This piece joins a robot's forearm tube to the housing of its first wrist joint. Distances run from the wrist axis toward the elbow; angles run anticlockwise, seen from the elbow.
- Housing: a collar bored 60 mm, with its floor at 45 mm and its end at 53.5 mm. Around it, at 49.6 mm, come eight M3 screws every 45° from 22.5°, and three 4 mm dowels at 11.25°, 146.25° and 236.25°.
- Tube: 76 mm outside, bored 70 mm, starting at 66 mm. Two M3 screws come through it at 78 mm, at 65° and 115°.
- Peak load: 40 N m bending and 28 N m twist.
- A cable plug of 16 x 8 x 20 mm, with its latch and loose cores, stows inside.
- The outside is wiped in a clean room, so no step beyond the tube's diameter.
- 60 a year.

Everything here is round and concentric, so I turn it from 6061 and drill it in a jig. The wrist side is a spigot 59.92 mm across that seats on the collar's floor. Its shoulder stays 0.3 mm off the collar's end, so only one face decides the length.

The 48 mm bore takes the plug with room for its cores and leaves a wall of 6 mm, which is two diameters of thread for the M3 screws. At 40 N m that ring sees about 40,000 / 12,400 = 3 MPa before the holes. The three dowel seats carry the twist: 28 / (3 x 0.03) = 311 N each. They carry the bending too. If the dowels take it alone, the two that stand 90° apart see 40 / 0.0424 = 943 N each about one axis and 40 / 0.0512 / 2 = 391 N each about the other, so up to 1,021 N in the worst direction. With the twist that makes 1,067 N, or 53 MPa on the 4 x 5 mm where a dowel bears in the wall. 6061-T6 yields at about 275 MPa, so the seats hold.

The tube side is a spigot 34 mm long with a bond gap of 0.04 mm all round. The two screws keep the tube's angle while the adhesive sets. Between the two spigots, a ring of 76 mm continues the tube's outside.

The model, in build123d:

```python
"""Forearm end."""

import math
from collections import namedtuple
from functools import cache
from types import SimpleNamespace
from build123d import *

FORE_TUBE_R = 38
TUBE_WALL = 3
FORE_PINS = (121, 78)
PIN_ANGLES = (65, 115)
FORE_TUBE_END = 66
PILOT = 0.04
BOND = 0.04
TIGHT = 0.01
RELIEF = 0.3  # a spigot seats on its end, and its shoulder stays this far off
LARGE = SimpleNamespace(
    name="Large", r=60, wall=4.5, branch=58, nose=64, band=12, radial=5.75, band_r=58.5, collar=56.5, pilot=48, m=4, radial_length=16, pin=(6, 14), pin_turn=0,
    seam=41, seam_tilt=21, cap_top=65, cap_tilt=9, cap_r=57, cap_round=6, cap_m=3, cap_bolt_r=51, cap_boss=5,
    gear_r=55, gear_bolt_r=51, gear_bolts=12, gear_length=35, shoulder=-33, ring_end=-18, can_flange=6, gear_back=-58, gear_face=-62,
    out_r=43, out_bolt_r=38.5, out_bolts=(16, 11.25), out_length=16, wave_tight=0.015, teeth_r=32, recess=4, wave=(-57, -47), hub_r=24, seal=(20, 4), inner_seal=17.5,
    can_r=45, stator_r=38, gap_r=23.5, stator=(-29, 2), shaft_r=15, rotor_seat=17, shaft_bore=11, bearing=(21, 7), front=-30.5,
    tube_r=10, tube_wall=1, tail=(13.5, 4), brake_r=36, brake_bolt_r=32, brake_m=3, encoder_r=19, rated=140, peak=200, spring=(0.4, 3, 45), phase=1.8)
SMALL = SimpleNamespace(
    name="Small", r=38, wall=4, branch=37, nose=46, band=9, radial=4.6, band_r=37.2, collar=35.5, pilot=30, m=3, radial_length=12, pin=(4, 10), pin_turn=11.25,
    seam=28, seam_tilt=22, cap_top=62, cap_tilt=2, cap_r=37.5, cap_round=5, cap_m=2.5, cap_bolt_r=33.5, cap_boss=4,
    gear_r=35, gear_bolt_r=32, gear_bolts=8, gear_length=25, shoulder=-22, ring_end=-10, can_flange=4, gear_back=-41, gear_face=-44,
    out_r=25, out_bolt_r=22, out_bolts=(8, 0), out_length=12, wave_tight=0.012, teeth_r=18, recess=2, wave=(-41, -34), hub_r=14.5, seal=(10.5, 3), inner_seal=9.5,
    can_r=28, stator_r=22, gap_r=13.5, stator=(-19, 4), shaft_r=7.5, rotor_seat=9, shaft_bore=5.5, bearing=(12, 5), front=-20.5,
    tube_r=5, tube_wall=0.5, tail=(7.5, 4), brake_r=21, brake_bolt_r=17.5, brake_m=2.5, encoder_r=13, rated=14, peak=28, spring=(0.2, 2.5, 25), phase=1.4)
COLLAR_PINS = (0, 135, 225)
PITCH = {1.6: 0.35, 2.5: 0.45, 3: 0.5, 4: 0.7, 5: 0.8, 6: 1, 8: 1.25, 10: 1.5}
TAP_DRILL = {1.6: 1.25, 2.5: 2.05, 3: 2.5, 4: 3.3, 5: 4.2, 6: 5, 8: 6.8, 10: 8.5}
CUT = Mode.SUBTRACT
Drilling = namedtuple("Drilling", "at along d depth blind tap tap_depth sink bore seat ream pitch", defaults=(False, 0, 0, 0, 0, 0, False, 0))


def tapped(m, at, along, depth, blind=False):
    return Drilling(at, along, TAP_DRILL[m], depth + (3 * PITCH[m] if blind else 0), blind, m, depth)


def reamed(d, at, along, depth, blind=False):
    return Drilling(at, along, d, depth, blind, ream=True)


def polar(r, angle, z):
    return (r * math.cos(math.radians(angle)), r * math.sin(math.radians(angle)), z)


def ring(count, first=0):
    return [first + k * 360 / count for k in range(count)]


def slope(angle):
    return math.tan(math.radians(angle))


def outline(points, plane=Plane.XY):
    """A sketch through corners (u, v) or (u, v, radius)."""
    spots = [Vector(*p[:2]) for p in points]
    runs = []
    for k, p in enumerate(points):
        here, r = spots[k], p[2] if len(p) > 2 else 0
        back, on = (spots[k - 1] - here).normalized(), (spots[(k + 1) % len(spots)] - here).normalized()
        half = math.radians(back.get_angle(on)) / 2
        runs.append([here + back * (r / math.tan(half)), here + (back + on).normalized() * (r / math.sin(half) - r), here + on * (r / math.tan(half))] if r else [here])
    with BuildSketch(plane) as sketch:
        with BuildLine():
            for run, following in zip(runs, runs[1:] + runs[:1]):
                if len(run) == 3:
                    ThreePointArc(*run)
                if (following[0] - run[-1]).length > 1e-6:
                    Line(run[-1], following[0])
        make_face()
    return sketch.sketch


def turned(profile, axis="Z", mode=Mode.ADD):
    """Revolves a half section of (radius, length[, corner radius]) about X or Z."""
    if axis == "X":
        revolve(outline([(p[1], p[0], *p[2:]) for p in profile]), Axis.X, mode=mode)
    else:
        revolve(outline(profile, Plane.XZ), Axis.Z, mode=mode)


def broken(profile, size=0.4):
    """A half section with a lead-in chamfer on each square outside corner."""
    area = sum(a[0] * b[1] - b[0] * a[1] for a, b in zip(profile, profile[1:] + profile[:1]))
    result = []
    for k, p in enumerate(profile):
        back, on = Vector(*profile[k - 1]) - Vector(*p), Vector(*profile[(k + 1) % len(profile)]) - Vector(*p)
        c = min(size, round(0.4 * min(back.length, on.length), 1))
        if p[0] > 0 and abs(back.dot(on)) < 1e-6 and on.cross(back).Z * area > 0:
            result += [(round(p[0] + c * way.X, 3), round(p[1] + c * way.Y, 3)) for way in (back.normalized(), on.normalized())]
        else:
            result.append(p)
    return result


@cache
def hole_shape(d, depth, blind, tap, tap_depth, sink, bore, seat):
    r, lead = (tap or d) / 2, -0.5
    mouth = [(sink / 2, lead), (sink / 2, 0), (r, sink / 2 - r)] if sink else [(bore / 2, lead), (bore / 2, seat), (r, seat)] if bore else [(r, lead)]
    floor = [(r, tap_depth), (d / 2, tap_depth), (d / 2, depth)] if tap and blind else [(r, depth)]
    with BuildPart() as part:
        turned([(0, lead), *mouth, *floor, (0, depth + (d / 2 / slope(59) if blind else 0))])
    return part.part


def drill(holes):
    add([hole_shape(*h[2:-2]).moved(Plane(h.at, z_dir=h.along).location) for h in holes], mode=CUT)


def socket_floor(j):
    """From a housing's axis to the floor of the socket in its branch."""
    return j.nose - (2 if j is LARGE else 1)


def collar_length(j):
    return j.band - 0.5


def spigot_holes(j, z, depth=None, turn=0):
    """The threads in the spigot that a collar is screwed to, and the seats of the dowels that carry its torque and moment."""
    (d, length), first = j.pin, turn + j.pin_turn
    return ([tapped(j.m, polar(j.pilot, a, z), polar(-1, a, 0), depth or 2.6 * j.m, not depth) for a in ring(8, 22.5)]
            + [reamed(d - 2 * TIGHT, polar(j.pilot, a + first, z), polar(-1, a + first, 0), depth or length + 1.5 - j.collar + j.pilot, not depth) for a in COLLAR_PINS])


def tube_threads(r, z, depth):
    return [tapped(3, polar(r - TUBE_WALL, a, z), polar(-1, a, 0), depth) for a in PIN_ANGLES]


def forearm_end_profile():
    j, floor, spigot, end = SMALL, socket_floor(SMALL), FORE_TUBE_R - TUBE_WALL - BOND, FORE_PINS[1] + 22
    neck = floor + collar_length(j) + RELIEF
    return broken([(24, floor), (j.pilot - PILOT, floor), (j.pilot - PILOT, neck), (FORE_TUBE_R, neck), (FORE_TUBE_R, FORE_TUBE_END), (spigot, FORE_TUBE_END), (spigot, end), (30, end), (30, FORE_TUBE_END), (24, FORE_TUBE_END - 6)])


def forearm_end_holes():
    return spigot_holes(SMALL, socket_floor(SMALL) + SMALL.radial, 6.5) + tube_threads(FORE_TUBE_R, FORE_PINS[1], 5.5)


profile = forearm_end_profile()
holes = forearm_end_holes()

with BuildPart() as part:
    turned(profile)
    if holes:
        drill(holes)

result = part.part
```
